One of the two bearings of a worm-driven robot elbow sits in a removable cap, so that shaft and wheel can go in from the side. Distances run along the shaft from the wheel's middle plane. The housing's face lies at 28 mm, with an 88 mm bore and five M3 threads at 48.5 mm radius, 58° apart, which leaves a gap of 128° on the worm's side. The angular contact bearing, 25 × 47 × 12, belongs between 13 and 25; its outer ring is pressed toward the wheel and carries 1.6 kN radially. A 32 × 47 × 7 seal keeps rain out. The wheel is 18 mm wide, and its 40 mm hub ends at 11.5. Outside, the shaft's flange turns at 35. The robot is built 30 times a year.

Seal, bearing and housing must share one axis, so the cap is turned from 6061-T6. An 87.9 mm spigot, 3 mm long, centres it in the housing. A 54 mm nose carries the bearing inward, with 3.5 mm of wall round the 47 mm seat.

At the nose's end a 3 mm lip, 42 mm inside, stops the outer ring. It ends at 10 mm, 1 mm from the wheel, and clears the hub by 1 mm all round. The bearing pushes toward the wheel, which presses the flange onto the housing. The five M3 screws therefore only hold the cap in place, and a 3 mm flange is enough.

Seal and bearing have the same outside diameter, so one straight 47 mm bore takes both. A short collar carries the bore out to 33 mm, so the seal fits fully and still leaves 2 mm to the turning flange.

The model, in build123d:

```python
"""Elbow cap. z = 0 is the wheel's middle plane and the cap lies below it, so the housing's face at 28 mm is z = -28.
The bearings stand back to back. Of the two shims beside the wheel's hub, one centres the wheel on the worm, the other is chosen for the bearings' preload."""

import math
from build123d import *

def polar(radius, angle, at=(0, 0)):
    return at[0] + radius * math.cos(math.radians(angle)), at[1] + radius * math.sin(math.radians(angle))


SLIP = 0.04
LEAD_IN = 0.5
CLEAR = {2.5: 2.9, 3: 3.4, 4: 4.5, 5: 5.5, 6: 6.6, 8: 9, 12: 12.2}
B7005 = (25, 47, 12)
MIDDLE = [(0, 0)]
ELBOW_R = 53
ELBOW_HALF = 28
ELBOW_ROOM = 88
ELBOW_HUB = 13
ELBOW_LIP = 3
ELBOW_CAP_SCREWS = [polar(48.5, a) for a in (78, 136, 194, 252, 310)]
CUT = Mode.SUBTRACT
UNDER = (Align.CENTER, Align.CENTER, Align.MAX)
FACING = {"+Z": Rot(0, 0, 0), "-Z": Rot(180, 0, 0), "+X": Rot(0, 90, 0), "-X": Rot(0, -90, 0), "+Y": Rot(-90, 0, 0), "-Y": Rot(90, 0, 0)}


def spots(side, level, points=MIDDLE):
    """Places on the face that looks toward side at this level; the points give the two other coordinates."""
    k = "XYZ".index(side[1])
    return [Pos(*p[:k], level, *p[k:]) * FACING[side] for p in points]


def drill(places, d, depth):
    with Locations(*places):
        Cylinder(d / 2, depth, align=UNDER, mode=CUT)


def turned(outside, inside=(), start=0, edge=LEAD_IN):
    """Revolves steps of (diameter, up to z) about z from start, and chamfers their outer corners."""
    def steps(rows):
        return [(d / 2, z) for (d, top), low in zip(rows, [start] + [r[1] for r in rows]) for z in (low, top)]
    points = [Vector(p) for p in steps(outside) + steps(inside or [(0, outside[-1][1])])[::-1]]
    section = []
    for a, b, c in zip(points[-1:] + points, points, points[1:] + points):
        broken = edge and b.X and (b - a).cross(c - b).Z > 0 and min((b - a).length, (c - b).length) > 2.5 * edge
        section += [b + (a - b).normalized() * edge, b + (c - b).normalized() * edge] if broken else [b]
    revolve(Face(Wire.make_polygon([(p.X, 0, p.Y) for p in section])), Axis.Z)


with BuildPart() as p:
    turned([(56, -ELBOW_HALF - 3), (2 * ELBOW_R, -ELBOW_HALF), (ELBOW_ROOM - 2 * SLIP, 3 - ELBOW_HALF), (54, ELBOW_LIP - ELBOW_HUB)],
           [(B7005[1], -ELBOW_HUB), (42, ELBOW_LIP - ELBOW_HUB)], start=-ELBOW_HALF - 5)
    drill(spots("+Z", -ELBOW_HALF, ELBOW_CAP_SCREWS), CLEAR[3], 3)

result = p.part
```
